Design the removable one of two lugs that carry a lifter's hub on its tilt pin. The pin is fixed in the mast and already sits in the other lug, so this one goes on over the pin's end.

It stands on a flat steel hub disc, 178 mm across and 22 mm thick. X runs from the disc's axis towards the lug. The lug's inner face is at X 44, and the pin's axis lies along X, 46 mm above the disc. The lug holds a bush 40 x 44 x 30, flush with the inner face, and behind it a thrust washer 42 x 1.5 for the pin's end.

The disc can be reached only from its back, where nothing may stand proud. A latch hole there, 16.5 mm wide and 12 deep, sits at X 76 on the centre line.

The pin loads the lug with 9.5 kN parallel to the disc, or 12 kN straight off it. 100 a year.

The lug has to come off and still stand square under a side load 46 mm up. I mill it from S355, 80 mm wide and 100 mm high, with its outer side rounded to 85 mm about the hub's axis so that it stays on the disc.

The bush seat is a blind 44 mm bore, 32 mm deep. That holds bush and washer with 0.5 mm to spare, keeps dirt out, and leaves 9 mm of wall at the middle.

Two M12 screws come up from the disc's back into the foot, 26 mm either side of the centre line at X 60, clear of the latch hole. The side load tips the lug with 437 N m. Taken on one screw, 66 mm from the far edge, that is 6.6 kN, or 79 MPa. The threads are 24 mm deep and stop short of the bore.

A 10 mm dowel hole at X 56 sets the lug in line with its partner. If friction fails, the dowel takes 9.5 kN at 121 MPa.

The part in build123d (millimetres):

```python
"""Bolted lug. Here x starts at its inner face, 44 mm from the disc's axis, and z at the disc's face."""

from build123d import *

LEAD_IN = 0.5
CUP_BACK = 27
CUP_SPRING_L = 20
BRACKET_T = 10
BRACKET_Z = CUP_BACK + CUP_SPRING_L
ARM_W, SOCKET_W = 60, 70
SOCKET_WALL = 4
ARM_Z = BRACKET_Z + BRACKET_T + ARM_W / 2
SOCKET_BACK = ARM_Z - ARM_W / 2 - SOCKET_WALL
SOCKET_FRONT = SOCKET_BACK + SOCKET_W
DECK_T = 4
DECK_FRONT = SOCKET_FRONT + DECK_T
DOUBLER_T = 6
FLANGE_Z = DECK_FRONT + DOUBLER_T
FLANGE_T = 17
HOUSING_FRONT = FLANGE_Z + FLANGE_T
HUB_GAP = 2
HUB_T = 22
HUB_BACK = HOUSING_FRONT + HUB_GAP
HUB_FRONT = HUB_BACK + HUB_T
LUG_X = 44
LUG_W = 80
LUG_R = 85
TILT_Z = 220
LUG_H = 100
BUSH_D = 44
BUSH_SEAT_L = 32
LUG_BOLTS = [(60, 26), (60, -26)]
LUG_THREAD_L = 24
LUG_DRILL_L = 28
LUG_DOWEL = (56, 0)
DOWEL_D = 10
DOWEL_DEPTH = 14


def make_lug():
    with BuildPart() as lug:
        with BuildSketch():
            Rectangle(LUG_R, LUG_W, align=(Align.MIN, Align.CENTER))
            with Locations((-LUG_X, 0)):
                Circle(LUG_R, mode=Mode.INTERSECT)
        extrude(amount=LUG_H)
        with Locations(Plane(origin=(0, 0, TILT_Z - HUB_FRONT), z_dir=(-1, 0, 0))):
            CounterSinkHole(BUSH_D / 2, BUSH_D / 2 + LEAD_IN, BUSH_SEAT_L, 90)
    return lug.part


with BuildPart() as lug:
    add(make_lug())
    with Locations(*[(x - LUG_X, y) for x, y in LUG_BOLTS]):
        Hole(12 / 2, LUG_THREAD_L)
        Hole(10.2 / 2, LUG_DRILL_L)
    with Locations((LUG_DOWEL[0] - LUG_X, LUG_DOWEL[1])):
        Hole(DOWEL_D / 2, DOWEL_DEPTH)

result = lug.part
```
